The lever on a drive carrier's front plugs the drive in, pushes it out and serves as handle. Measure x to the right and y backwards from its pivot, z from its mid-height.

- Pivot: 2.5 mm pin in a post 20.6 mm high, which reaches x 2.7 and forward to y −5.2. Two ribs, beyond z ±7.7, run from it along the frame plate to x 66.6. Carriers repeat every 28.4 mm in height.
- Cage wall: x −6.8 to −7.6. Beyond z ±9.8 it has a fixed bar at y −3.5 to 0, open behind to y 9. The next column's wall, x −9 to −9.8, has the same openings; beside the left column the chassis wall stands at x −9.7.
- Stroke 5.5 mm against 25 N; the finger may need 15 N.
- Opening ends at 50 degrees, on frame faces that start at x 7, y 6.7 and lean 70 degrees from x, above and below the post.
- Catch: sprung plate, edge at x 73.5, y −0.3 to 1.3. It gives way by 2.4 mm to the right. Frame plate behind at y 6.7.
- A torsion spring lies round the pin, 3.6 mm in mean diameter, of 0.5 mm wire. Its 10 mm leg leaves the coil's front, 28 degrees from x, and pushes the lever open.

Cooling air enters through the front. 48,000 a year.

The bar is fixed, so the lever carries teeth that straddle it. Two cheeks, about 2.1 mm thick, run above and below the post. On each, a lug reaches x −9.3 behind the bar and draws the carrier in, and a heel in front of it pushes the carrier out. At 50 degrees the heel has moved it 5.5 mm. A tail on each cheek then meets the frame's slanted face.

With the lug at most 9.5 mm from the pivot and the finger near x 70, plugging takes 25 x 9.5 / 70 = 3.4 N, to which spring and catch add. Each lug carries 12.5 N, a few MPa at its root, so PC-ABS V0 will do.

At 48,000 a year it is moulded: a channel open to the back with a 1.6 mm face, and slides for the cheeks. A barb at the tip hooks 1.5 mm behind the catch; its sloped back pushes the catch aside. A rib bears the spring's leg, and rows of slots let air through.

The part in FreeCAD (millimetres):

```python
"""Lever. About its pivot in x and y; z = 0 lies 13.6 below its mid-height. Constants in y that are not marked as from the pivot count from 3.5 in front of it. On each cheek the lug draws the tray in, the heel pushes it out, and the tail ends the swing."""

import FreeCAD as App
import Part
from FreeCAD import Vector
from math import cos, radians, sin, tan

CAM_BAR = 3.5
FACE = -2.5
PLATE_Y = 10.2
FRAME_BACK = 18
LOW, HIGH = 0.9, 26.3
MID = (LOW + HIGH) / 2
WALL, DRAFT = 1.6, 0.6
PIVOT, PIN, SWING = (-45.6, 3.5), 2.5, 50
LEVER_START, LEVER_END, CHEEK = 3.6, 73, 2.2  # from the pivot
LUG, HEEL = (-9.3, 1.7), (-6.8, -4.9)  # rear corner of the lug and tip of the heel, from the pivot
STOP, STOP_WAY = (7, PLATE_Y - PIVOT[1]), (cos(radians(70)), sin(radians(70)))  # the face that stops the open lever's tails, from the pivot
NOTCH_Y = FRAME_BACK - 1.8
SLOT, SLOT_PITCH = (2.6, 1), (6.6, 2)  # square ends
CATCH_Y = 3.2
BARB_Y = CATCH_Y + WALL + 0.2
WIRE = 0.5
COIL = 3.6
LEG_ANGLES = (28, 40)


def prism(points, z):
    """An outline in x and y, extruded between a pair of heights."""
    corners = [Vector(px, py, z[0]) for px, py in points]
    return Part.Face(Part.makePolygon(corners + corners[:1])).extrude(Vector(0, 0, z[1] - z[0]))


def block(x, y, z):
    """A box between pairs of coordinates."""
    return Part.makeBox(x[1] - x[0], y[1] - y[0], z[1] - z[0], Vector(x[0], y[0], z[0]))


def drafted(x, y, z):
    """A box that has its full size at y[0] and narrows by the draft toward y[1]."""
    inset = abs(y[1] - y[0]) * tan(radians(DRAFT))
    (y1, a), (y2, b) = sorted([(y[0], 0), (y[1], inset)])
    return Part.makeWedge(x[0] + a, y1, z[0] + a, z[0] + b, x[0] + b,
                          x[1] - a, y2, z[1] - a, z[1] - b, x[1] - b)


def turned(x, y, angle):
    """A point turned about the pivot."""
    a = radians(angle)
    return x * cos(a) - y * sin(a), x * sin(a) + y * cos(a)


def slot_rows(x, count, rows):
    """Middles of the staggered slots of a tray's front."""
    return [(x + (i + j % 2 / 2) * SLOT_PITCH[0], MID + (j - (rows - 1) / 2) * SLOT_PITCH[1]) for i in range(count) for j in range(rows)]


def lever_channel():
    return drafted((-12, LEVER_END - WALL + 0.15), (NOTCH_Y - PIVOT[1], FACE - PIVOT[1] + WALL), (LOW + CHEEK - 0.16, HIGH - CHEEK + 0.16))


face, seat, barb = FACE - PIVOT[1], PLATE_Y - PIVOT[1], BARB_Y - PIVOT[1]
bar, inside = CAM_BAR + 0.1 - PIVOT[1], (LOW + CHEEK, HIGH - CHEEK)
tail = [turned(STOP[0] + STOP_WAY[0] * k, STOP[1] + STOP_WAY[1] * k, SWING) for k in (0, 2.8)]
rib_x, leg = 7.5, radians(LEG_ANGLES[0])

lever = prism(
    [(HEEL[0], face), (LEVER_END - 0.1, face), (LEVER_END, barb), (LEVER_END - 8, barb), (LEVER_END - 11, face + 4), (6.5, 6.2), *tail,
     (-5.3, 11), (-5.3, 4.9), LUG, (LUG[0], bar), (-4.7, bar), (-4.7, -2.6), HEEL],
    (LOW, HIGH),
) if HEEL[1] == face else prism(
    [(HEEL[0], face), (LEVER_END - 0.1, face), (LEVER_END, barb), (LEVER_END - 8, barb), (LEVER_END - 11, face + 4), (6.5, 6.2), *tail,
     (-5.3, 11), (-5.3, 4.9), LUG, (LUG[0], bar), (-4.7, bar), (-4.7, -2.6), HEEL],
    (LOW, HIGH),
)
lever = lever.cut(lever_channel())
lever = lever.cut(block((-12, LEVER_START), (face, face + WALL), (inside[0] + 0.02, inside[1] - 0.02)))
rib = drafted((rib_x, rib_x + 1.2), (face + WALL, rib_x * tan(leg) - (COIL + WIRE) / 2 / cos(leg)), (MID - 7, MID + 7))  # bears the spring
lever = lever.fuse(rib)

# the barb behind the catch; its back is the lead-in and the shut stop
hook = prism(
    [(LEVER_END - 1.5, barb), (LEVER_END + 2, barb), (LEVER_END + 2, barb + 0.6), (LEVER_END - 0.2, seat), (LEVER_END - 1.4, seat)],
    (0, HIGH),
).common(drafted((0, 2 * LEVER_END), (barb, seat), (MID - 7, MID + 7)))
lever = lever.fuse(hook).removeSplitter()

slots = []
for x, z in slot_rows(LEVER_START + 3.3, 10, 11):
    depth = WALL if x > rib_x + 3 else 0.7
    slots.append(block((x - SLOT[0] / 2, x + SLOT[0] / 2), (face, face + depth), (z - SLOT[1] / 2, z + SLOT[1] / 2)))
lever = lever.cut(slots)
lever = lever.cut(Part.makeCylinder((PIN + 0.25) / 2, 2 * HIGH))

result = lever.removeSplitter()
Part.show(result)
```
